This part joins the pedestal of a take-out robot to the top of a moulding press's fixed platen, which offers four M16 threads at 510 x 124 mm; all positions are from the centre of that pattern. On it stand two closed box columns, 90 x 150 mm, centred 172 mm to either side, with a 12 mm web between them on the centre line, and it must also give four M12 threads at 194 x 124 mm for an earth strap and let wash water drain from the columns. In work the robot tilts it with up to 4.4 kN m sideways and 2.0 kN m forward, in a warm, dusty hall, and 150 are needed a year.

The plate must spread two columns' load onto four bolts and sit flat on the platen. I cut it by laser from S235, which welds readily to the columns, and face the underside after welding, since the seams pull it out of flat.

It is 550 x 170 x 18 mm. The width leaves a 10 mm ledge along each column's short sides for the fillet. The M16 holes lie 38 mm outside the columns, so head and key have room, and the length leaves 20 mm from their centres to the plate's ends.

In work the worst bolt pulls 4,400 / (2 x 0.53) + 2,000 / (2 x 0.147) = 11 kN. Over half the width, bending at the column's face is 11,000 x 38 / (85 x 18² / 6) = 91 MPa, well under S235's yield.

The M16 holes are 17.5 mm. Two 9 mm holes under each column drain it. The four M12 threads lie between the columns, 30 mm from their faces.

The model, in OpenSCAD:

```openscad
// Foot plate.

$fn = 96;

clearance_m8 = 9;
clearance_m16 = 17.5;
plate_t = 18;
foot_l = 550;
foot_holes = [510, 124];  // M16 pattern of the press's fixed platen
bond_holes = [194, 124];  // M12, for the earth strap to the press
column_w = 90;
column_gap = 254;
column_vents = [column_gap + column_w, 90];
beam_w = 170;
corner_r = 3;
eps = 0.01;

// Four through holes of diameter d, spaced by pattern = [x, y]
module holes(pattern, d) {
    for (x = [-1, 1] * pattern.x / 2, y = [-1, 1] * pattern.y / 2)
        translate([x, y, -eps])
            cylinder(d = d, h = plate_t + 2 * eps);
}

difference() {
    linear_extrude(plate_t)
        offset(r = corner_r)
            square([foot_l - 2 * corner_r, beam_w - 2 * corner_r], center = true);
    holes(foot_holes, clearance_m16);
    holes(bond_holes, 12);
    holes(column_vents, clearance_m8);  // drains for the wash before coating
}
```
